This is the standing part of a small six-axis arm. Four M10 on a 160 mm square hold it to a pedestal 210 square. Datum: pedestal face z = 0, upright axis x = y = 0, x forward.

A bought hollow reducer stands at z = 132 (pilot 85, sixteen M4 on 77). Its 110 mm output turns above z = 152, under a 170 mm skirt at z = 161. Below it two greased spur wheels, 57 and 35 across and 44 apart along x, are closed by a plate at z = 104. A 64 mm square motor hangs from there to z = 6, and the harness rises on the axis. A connector plate, 108 x 88, lies at x = -88. A battery box, 58 square and 52 deep, enters at y = -87. A 2 mm plate, 174 across, closes the sole and stays above z = 0. Plates and box take your screw pattern.

An 8 mm stop blade behind the axis takes 127 Nm at radius 68, and may bend sideways. Coolant, IP67; 2,000 a year.

The base is a housing with a deep well on top and a large room below, so it is gravity die cast in A356 on one sand core that leaves through the open sole. Walls are about 5 mm.

An 8 mm deck carries the reducer, with its screws entering from below. The well round it has a radius of 58, which leaves 3 mm beside the turning output. A 4 mm hole at z = 137 drains water that passes the skirt. Under the deck, a wall round both wheels forms the grease case and ends in a milled face for the plate.

The foot is 190 square, with pads 18 high under the bolt heads. Back and right flank are milled flat for the connector plate and the battery box.

The stop sees 127 / 0.068 = 1.9 kN. Its blade slides from behind into an 8.2 mm slot in a thickened rib. Above z = 136 the wall opens into a fan, 46° to each side, so a bent blade doesn't break the casting.

CAD program (build123d, mm):

```python
"""Base."""

from collections import namedtuple
from math import acos, atan2, cos, degrees, hypot, pi, radians, sin, sqrt, tan
from build123d import *

MIDDLE = (0, 0)
WALL = 5
LEAST_R = 2
DRAFT = tan(radians(1.2))
STOCK = 2
FOOT = 190
FOOT_HIGH = 13
PAD_HIGH = 18
BOLT_PITCH = 160
RELIEF_LONG, RELIEF_DEEP = 122, 2  # the foot's front and side edges stand back between its datum corners
TOWER_R, TOWER_HIGH = 85, 160
BOX_HIGH, BOX_SIDE, BOX_BACK, BOX_FRONT = 103, 88, -89, 30
RECESS = 5.5
DECK_LOW = 124
CASE_LOW = 104
PANEL_X = BOX_BACK + 1
BATTERY_Y = 1 - BOX_SIDE
BATTERY_AT = (-14, 59)
BASE_EARTH = (-52, 26)
WEB = 8
PITCH = {2.5: 0.45, 3: 0.5, 4: 0.7, 5: 0.8, 6: 1, 8: 1.25, 10: 1.5}
CLEAR = {2.5: 2.9, 3: 3.4, 4: 4.5, 5: 5.5, 6: 6.6, 8: 9, 10: 11}
LEAD_IN = 0.5
SEAT_STOCK, PLUG_LONG = 1.5, 5  # stock on cored screw seats; thread of the M5 grease plugs
Stub = namedtuple("Stub", "d long key key_long sunk bolt washer")  # a keyed shaft end, DIN 6885
STUB_14 = Stub(14, 12, 5, 10, 3, 5, 19)
Motor = namedtuple("Motor", "name side clip pilot pilot_high circle screw bearing lip stator shrink gap core front overhang stack brake flats shoulder stub")
LARGE = Motor("Large", 64, 78, 34, 4, 70, 4, "6903", 26, 60, 0.08, 42, 21, 8, 4, 32, 16, 22, 8, STUB_14)  # 1.27 Nm: 15 kPa in the air gap
Ring = namedtuple("Ring", "count circle screw start")  # a ring of screws
Hat = namedtuple("Hat", "long spline flange flange_at flex bore shaft tail groove output fixing")
HATS = {"J1": Hat(44, 85, 110, 20, 62, 29, 38, 20, 85.5, Ring(12, 102, 4, 15), Ring(16, 77, 4, 11.25)),
        "J4": Hat(36, 62, 80, 17, 44, 19, 25, 20, 64.5, Ring(12, 74, 3, 15), Ring(12, 54, 3, 15))}
HAT_PORT = {joint: -h.flex / 2 - 3.5 for joint, h in HATS.items()}  # the grease hole in the fixed face
J1_FACE = 132
MODULE = 1
PINION_TEETH = 33
GEAR_TEETH = 55
J1_MOTOR = (MODULE * (PINION_TEETH + GEAR_TEETH) / 2, 0)
STOP_R = 68
BLADE_TONGUE = 10
BLADE_THICK = 8
BLADE_LOW = 108
BLADE_SCREW = 113
BLADE_ROOT = 136
BLADE_TOP = 176
BLADE_SWING = 46
BLADE_IN = BLADE_TONGUE / 2 - STOP_R
MARK_WIDE, MARK_DEEP, MARK_LONG = 3, 1, 5  # at zero a 3 mm key lies in both notches of a joint


def polar(r, angle, centre=MIDDLE):
    return centre[0] + r * cos(radians(angle)), centre[1] + r * sin(radians(angle))


def circle_of(count, d, start=0, centre=MIDDLE):
    return [polar(d / 2, start + 360 * k / count, centre) for k in range(count)]


def rounded(*corners):
    """The circles in the corners (u, v, radius) of a counter-clockwise polygon."""
    circles = []
    for k, (u, v, r) in enumerate(corners):
        here = Vector(u, v)
        a, b = ((Vector(*corners[j % len(corners)][:2]) - here).normalized() for j in (k - 1, k + 1))
        centre = here + (a + b) * (r / abs(a.cross(b).Z))
        circles.append((centre.X, centre.Y, r if a.cross(b).Z < 0 else -r))
    return circles


def oblong(us, vs, r):
    return rounded((us[0], vs[0], r), (us[1], vs[0], r), (us[1], vs[1], r), (us[0], vs[1], r))


BOX_PLAN = rounded((BOX_BACK, -59, 9), (-53, -BOX_SIDE, 9), (BOX_FRONT, -BOX_SIDE, 9), (BOX_FRONT, BOX_SIDE, 9), (-53, BOX_SIDE, 9), (BOX_BACK, 59, 9))
J1_DOWELS = [(-8, -50), (-8, 50)]  # they centre the plate below the wheels, as a seal in it runs on a tube round the harness: the first in a reamed hole of the plate, the second in a slot
GEAR_CASE = [(0, 0, 43), (*J1_MOTOR, 21)]
PANEL_WINDOW = oblong((-42, 42), (26, 91.5), 5)


def point(axis, level, spot):
    """The point at a level along an axis; the spot holds the other two coordinates in the order x, y, z."""
    u, v = spot
    return Vector({"X": (level, u, v), "Y": (u, level, v), "Z": (u, v, level)}[axis])


def tangents(circles):
    """Direction of the outward normal on each straight run of a band round the circles, counter-clockwise."""
    return [atan2(b[1] - a[1], b[0] - a[0]) - acos((a[2] - b[2]) / hypot(b[0] - a[0], b[1] - a[1]))
            for a, b in zip(circles, circles[1:] + circles[:1])]


def band(circles, inset=0.0, axis="Z", level=0.0):
    """The outline of lines and arcs round circles (u, v, radius); a negative radius is a hollow corner."""
    normals, arcs = tangents(circles), []

    def rim(circle, angle):
        u, v, r = circle
        return point(axis, level, (u + (r - inset) * cos(angle), v + (r - inset) * sin(angle)))

    for k, circle in enumerate(circles):
        before, after = normals[k - 1], normals[k]
        turn = (after - before) % (2 * pi) - (2 * pi if circle[2] < 0 else 0)
        more = max(inset + LEAST_R - circle[2], 0) if circle[2] > LEAST_R else 0
        circle = (*polar(-more / cos(turn / 2), degrees(before + turn / 2), circle), circle[2] + more)
        arcs.append(Edge.make_three_point_arc(rim(circle, before), rim(circle, before + turn / 2), rim(circle, after)))
    return Wire([edge for a, b in zip(arcs, arcs[1:] + arcs[:1]) for edge in (a, Edge.make_line(a @ 1, b @ 0))])


def slab(axis, circles, *levels):
    """A solid along an axis through levels, each a coordinate or (coordinate, inset of the outline)."""
    levels = [level if isinstance(level, tuple) else (level, 0) for level in levels]
    return Solid.make_loft([band(circles, inset, axis, level) for level, inset in levels], ruled=True)


def rod(axis, spot, d, start, end, end_d=None):
    """A cylinder or cone along an axis."""
    plane = Plane(point(axis, start, spot), z_dir=point(axis, end - start, MIDDLE))
    if end_d is None:
        return Solid.make_cylinder(d / 2, abs(end - start), plane)
    return Solid.make_cone(d / 2, end_d / 2, abs(end - start), plane)


def spun(profile, axis="Z", spot=MIDDLE, soften=0):
    """A profile of (radius, level) revolved about an axis; a core's corners are softened by a radius."""
    corners = [point(axis, level, (spot[0] - r, spot[1])) for r, level in profile]
    section = Face(Wire.make_polygon(corners))
    if soften:
        section = section.fillet_2d(soften, [section.vertices().sort_by_distance(corner)[0] for corner in corners[1:-1]])
    return Solid.revolve(section, 360, Axis(point(axis, 0, spot), point(axis, 1, MIDDLE)))


def sleeve(bore, d, start, end, axis="Z", spot=MIDDLE):
    return spun([(bore / 2, start), (d / 2, start), (d / 2, end), (bore / 2, end)], axis, spot)


def block(xs, ys, zs):
    return Solid.make_box(*(max(v) - min(v) for v in (xs, ys, zs)), Plane((min(xs), min(ys), min(zs))))


def rim_at(shape, axis, level):
    """The edges that lie in a level."""
    k = "XYZ".index(axis)
    return [e for e in shape.edges() if all(abs(tuple(e @ t)[k] - level) < 1e-4 for t in (0, 0.3, 0.7))]


def eased(solid, radius, axis, *levels):
    return solid.fillet(radius, [e for level in levels for e in rim_at(solid, axis, level)])


def blend(builder, radius, *places):
    """Fillets the edges of a casting that pass nearest to the places, and those that run on from them."""
    edges = builder.edges()
    fillet([min(edges, key=lambda edge: edge.distance_to(place)) for place in places], radius)


def spots_of(ring, centre=MIDDLE):
    return circle_of(ring.count, ring.circle, ring.start, centre)


def place(side, level, spot=MIDDLE):
    """A frame at a spot whose z points to a side such as "+Y"; its x runs along the spot's first coordinate."""
    way = point(side[1], 1 if side[0] == "+" else -1, MIDDLE)
    return Plane(point(side[1], level, spot), x_dir=point(side[1], 0, (1, 0)), z_dir=way).location


Cut = namedtuple("Cut", "kind side top floor d spots cored frame", defaults=([MIDDLE], 0, Location()))


def inward(side, level, depth):
    return level - depth if side[0] == "+" else level + depth


def faced(side, level, circles, cutter=20, passes=1):
    """A flat face: the cutter's centre follows the outline, and further passes lie inside it."""
    return Cut("face", side, inward(side, level, -4.5), level, cutter, circles, passes)


def pocket(side, top, floor, d, spots=(MIDDLE,), cored=0):
    return Cut("pocket", side, top, floor, d, spots, cored)


def seat(side, top, floor, d, spots=(MIDDLE,), cored=0):
    """A fine bore with a lead-in."""
    return Cut("seat", side, top, floor, d, spots, cored)


def drilled(side, top, depth, d, spots=(MIDDLE,)):
    return Cut("drill", side, top, inward(side, top, depth), d, spots)


def reamed(side, top, depth, d, spots=(MIDDLE,)):
    return Cut("ream", side, top, inward(side, top, depth), d, spots)


def tapped(side, top, depth, d, spots=(MIDDLE,)):
    return Cut("tap", side, top, inward(side, top, depth), d, spots)


def mark(side, top, floor, *spots):
    """One of a joint's two zero notches."""
    return Cut("slot", side, top, floor, MARK_WIDE, spots)


def grease_port(name, side, level, deep, spot, proud=2.5):
    """Seat and thread for a grease plug, and the way from there to its room."""
    return {name + " seat": pocket(side, inward(side, level, -proud), level, 11, [spot]), name + " plug": tapped(side, level, PLUG_LONG + 2, 5, [spot]),
            name + " way": drilled(side, level, deep, 4, [spot])}


def cutter(cut):
    """What one feature takes away, about z, downward from its top."""
    r, depth, tip = cut.d / 2, abs(cut.top - cut.floor), tan(radians(20))
    if cut.kind == "tap":
        core, more = r - PITCH[cut.d] / 2, 2 * PITCH[cut.d]
        profile = [(r, 0), (r, -depth), (core, -depth), (core, -depth - more), (0, -depth - more - core * tip)]
    else:
        profile = {"pocket": [(r, 0), (r, -depth), (0, -depth)],
                   "seat": [(r + LEAD_IN, 0), (r, -LEAD_IN), (r, -depth), (0, -depth)],
                   "drill": [(r, 0), (r, -depth), (0, -depth - r * tip)],
                   "ream": [(r, 0), (r, -depth), (r - 0.1, -depth), (r - 0.1, -depth - 1), (0, -depth - 1 - (r - 0.1) * tip)],
                   "sink": [(r, 0), (0, -depth)]}[cut.kind]
    return spun([(0, 0), *profile])


def machine(cuts):
    """Takes the features out of the part that is being built."""
    for cut in cuts:
        if cut.kind == "face":
            tools = [slab(cut.side[1], cut.spots, (cut.floor, -cut.d / 2), (cut.top, -cut.d / 2))]
        elif cut.kind == "rebate":
            outer, inner = (slab(cut.side[1], cut.spots, (cut.floor, inset), (cut.top, inset)) for inset in (-cut.d / 2, cut.d / 2))
            tools = [outer.cut(inner)]
        elif cut.kind == "wall":
            tools = [slab(cut.side[1], cut.spots, cut.floor, cut.top)]
        elif cut.kind == "slot":
            tools = [slab(cut.side[1], [(*spot, cut.d / 2) for spot in cut.spots], cut.floor, cut.top)]
        elif cut.kind in ("spigot", "groove"):
            tools = [sleeve(cut.d, cut.cored, cut.floor, cut.top, cut.side[1], *cut.spots)]
        else:
            tools = [place(cut.side, cut.top, spot) * cutter(cut) for spot in cut.spots]
        add([cut.frame * tool for tool in tools], mode=Mode.SUBTRACT)


def blade_recess():
    """The fan in the tower's back that the stop blade bends in."""
    root, top = BLADE_THICK / 2 + 2, BLADE_THICK / 2 + 2 + (BLADE_TOP - BLADE_ROOT) * tan(radians(BLADE_SWING))
    return rounded((-root, BLADE_ROOT, 3), (root, BLADE_ROOT, 3), (top, BLADE_TOP, 3), (-top, BLADE_TOP, 3))


def base_skin():
    half, pitch = FOOT / 2, BOLT_PITCH / 2
    with BuildPart() as skin:
        add(slab("Z", oblong((-half, half), (-half, half), 7), -STOCK, (FOOT_HIGH, 0.5)))
        add(rod("Z", MIDDLE, 2 * (TOWER_R + (TOWER_HIGH - FOOT_HIGH) * DRAFT), FOOT_HIGH, TOWER_HIGH + STOCK, 2 * TOWER_R))
        fillet(max(rim_at(skin.part, "Z", FOOT_HIGH), key=lambda e: e.length), 5)
        add(block((-half, BOX_BACK), (-40, 40), (FOOT_HIGH, PAD_HIGH)), mode=Mode.SUBTRACT)
        add(eased(slab("Z", BOX_PLAN, (FOOT_HIGH, -2), BOX_HIGH), 3, "Z", BOX_HIGH))
        blend(skin, 2.5, (-60, 60, BOX_HIGH))
        pad = slab("Z", oblong((pitch - 12, half - 0.8), (pitch - 12, half - 0.8), 6.5), FOOT_HIGH - 1, (PAD_HIGH + 0.5, 0.4))
        with PolarLocations(0, 4):
            add(pad)
        relief = slab("Z", oblong((half - RELIEF_DEEP, half + 10), (-RELIEF_LONG / 2, RELIEF_LONG / 2), 3), -STOCK, (PAD_HIGH, -0.6))
        add([Rot(0, 0, angle) * relief for angle in (-90, 0, 90)], mode=Mode.SUBTRACT)
        floor = slab("Z", oblong((-FOOT, BLADE_IN + 0.5), (-half, half), 3), BLADE_ROOT - 1, (BLADE_TOP, (BLADE_ROOT - BLADE_TOP) * DRAFT))
        add(slab("X", blade_recess(), -half, 0) & floor, mode=Mode.SUBTRACT)
    return skin.part


FOOT_BOLTS = circle_of(4, BOLT_PITCH * sqrt(2), 45)
PANEL_SCREWS, BOX_SCREWS = [(y, z) for y in (-48, 0, 48) for z in (19, 97)], [(u, v) for u in (-24, 24) for v in (-35, 35)]
J1_PLATE_SCREWS = [(-35, -38), (28, -41), (28, 41), (-35, 38)]
DRAIN_AT, DRAIN_D, WELL_R = (0, J1_FACE + 5), 4, 58  # water that passes the turret's skirt leaves the reducer's well below its seal
BASE_CUTS = {
    "sole": faced("-Z", 0, oblong((-70, 70), (-70, 70), 3), 80),
    "recess": pocket("-Z", 0, RECESS, 175, cored=154),
    "bottom": tapped("-Z", RECESS, 6.5, 4, circle_of(16, 163)),
    "gear case": faced("-Z", CASE_LOW, [(-35, -38, 1), (*J1_DOWELS[0], 1), (28, -41, 1), (*J1_MOTOR, 17), (28, 41, 1), (*J1_DOWELS[1], 1), (-35, 38, 1), (-10, 0, 30)], passes=2),
    "dowels": reamed("-Z", CASE_LOW, 5, 5, J1_DOWELS),
    "screw seats": pocket("-Z", DECK_LOW - STOCK, DECK_LOW, 8, spots_of(HATS["J1"].fixing)),
    "plate": tapped("-Z", CASE_LOW, 11, 5, J1_PLATE_SCREWS),
    "earth post": pocket("-Z", CASE_LOW - STOCK, CASE_LOW, 14, [BASE_EARTH]),
    "earth": tapped("-Z", CASE_LOW, 9, 4, [BASE_EARTH]),
    "top": pocket("+Z", TOWER_HIGH + STOCK, TOWER_HIGH, 2 * TOWER_R + 4, cored=114),
    "deck": pocket("+Z", J1_FACE + 4, J1_FACE + 2, 96, cored=60),
    "seat": seat("+Z", J1_FACE + 2, J1_FACE, HATS["J1"].spline, cored=60),
    "reducer": drilled("+Z", J1_FACE, WEB + 1, CLEAR[4], spots_of(HATS["J1"].fixing)),
    "grease riser": drilled("+Z", J1_FACE, WEB / 2, 3, [(0, HAT_PORT["J1"])]),
    "pads": pocket("+Z", PAD_HIGH + 1, PAD_HIGH, 17, FOOT_BOLTS),
    "foot": drilled("-Z", 0, PAD_HIGH + 1, CLEAR[10], FOOT_BOLTS),
    "back": faced("-X", PANEL_X, oblong((-54, 54), (23.5, 96), 3), passes=2),
    "panel": tapped("-X", PANEL_X, 8.5, 4, PANEL_SCREWS),
    "stop": Cut("slot", "-X", PANEL_X, BLADE_IN, BLADE_THICK + 0.2, [(0, BLADE_LOW), (0, BLADE_ROOT)]),
    "stop screw": tapped("-X", BLADE_IN, 9, 4, [(0, BLADE_SCREW)]),
    **grease_port("reducer grease", "-Y", 1 - TOWER_R, TOWER_R + HAT_PORT["J1"] - 0.5, (0, J1_FACE - WEB / 2)),
    **grease_port("gear grease", "-Y", 1 - TOWER_R, TOWER_R - 42, (0, CASE_LOW + 11)),
    "drain": drilled("-Y", -TOWER_R - 1, TOWER_R - WELL_R + 5, DRAIN_D, [DRAIN_AT]),
    "flank": faced("-Y", BATTERY_Y, oblong((-50, 22), (25, 96), 3), passes=2),
    "battery": tapped("-Y", BATTERY_Y, 6.5, 3, [(BATTERY_AT[0] + u, BATTERY_AT[1] + v) for u, v in BOX_SCREWS]),
    "J1 zero": mark("-Y", -TOWER_R - 1, MARK_DEEP - TOWER_R, (0, TOWER_HIGH - MARK_LONG), (0, TOWER_HIGH + 1)),
}


def base_room():
    """The sand core: the bell with its windows, and the well for the J1 reducer."""
    inner = TOWER_R - WALL
    with BuildPart() as room:
        add(spun([(0, -20), (77, -20), (77, 13), (inner + 3, 18), (inner, 152), (inner - 3, 155), (66, 155), (63, 152), (63, DECK_LOW + 6),
                  (57, DECK_LOW), (30, DECK_LOW), (30, J1_FACE + 3), (WELL_R - 3, J1_FACE + 3), (WELL_R, J1_FACE + 6), (WELL_R, 180), (0, 180)], soften=LEAST_R))
        add(eased(slab("Z", BOX_PLAN, (16, 6.5), (BOX_HIGH - WALL, 7)), 1.5, "Z", 16, BOX_HIGH - WALL))
        relief = rounded(*[(J1_MOTOR[0] + x, y, 1) for x, y in motor_corners(LARGE)])
        add(slab("Z", relief, (RECESS + 4, -1.2), (20, -1.6)))  # the J1 motor drops into it, out of mesh
        roof = DECK_LOW - SEAT_STOCK
        case = slab("Z", GEAR_CASE, (CASE_LOW - STOCK, -WALL), (J1_FACE - 1, -WALL)).cut(slab("Z", GEAR_CASE, 90, roof), rod("Z", MIDDLE, 61, 90, 140))
        add([case, *(rod("Z", spot, 13, CASE_LOW - STOCK, 134) for spot in J1_PLATE_SCREWS + J1_DOWELS)], mode=Mode.SUBTRACT)
        rib = oblong((-5.5, 5.5), (CASE_LOW + 3, J1_FACE + 2), LEAST_R)
        ribs = [slab("X", rib, -90, -46), slab("Y", rib, -90, -46), slab("X", oblong((-13, 13), (BLADE_LOW - 10, BLADE_ROOT + 5), 6), -90, BLADE_IN + WALL),
                slab("X", blade_recess(), (-90, -WALL), (BLADE_IN + WALL + 1, -WALL)).cut(rod("Z", MIDDLE, 120, DECK_LOW, 190))]
        add([*ribs, rod("Z", BASE_EARTH, 12, CASE_LOW - STOCK, 134), rod("Y", DRAIN_AT, 12, -90, -WELL_R - 1)], mode=Mode.SUBTRACT)
        add([*(rod("X", spot, 9, -74.5, -87) for spot in PANEL_SCREWS), *(rod("Y", spot, 7, -76, -86) for spot in BASE_CUTS["battery"].spots)], mode=Mode.SUBTRACT)
        add(slab("X", PANEL_WINDOW, -110, -70))
        u, v = BATTERY_AT
        add(slab("Y", oblong((u - 30, u + 30), (v - 30, v + 30), 12), -108, -70))
    return room.part


def casting(skin, room):
    with BuildPart() as rough:
        add(skin)
        add(room, mode=Mode.SUBTRACT)
    return rough.part


def motor_corners(m):
    half, cut = m.side / 2, m.clip / sqrt(2) - m.side / 2
    return [(half, -cut), (half, cut), (cut, half), (-cut, half), (-half, cut), (-half, -cut), (-cut, -half), (cut, -half)]


with BuildPart() as base:
    add(casting(base_skin(), base_room()))
    machine(BASE_CUTS.values())

result = base.part
```
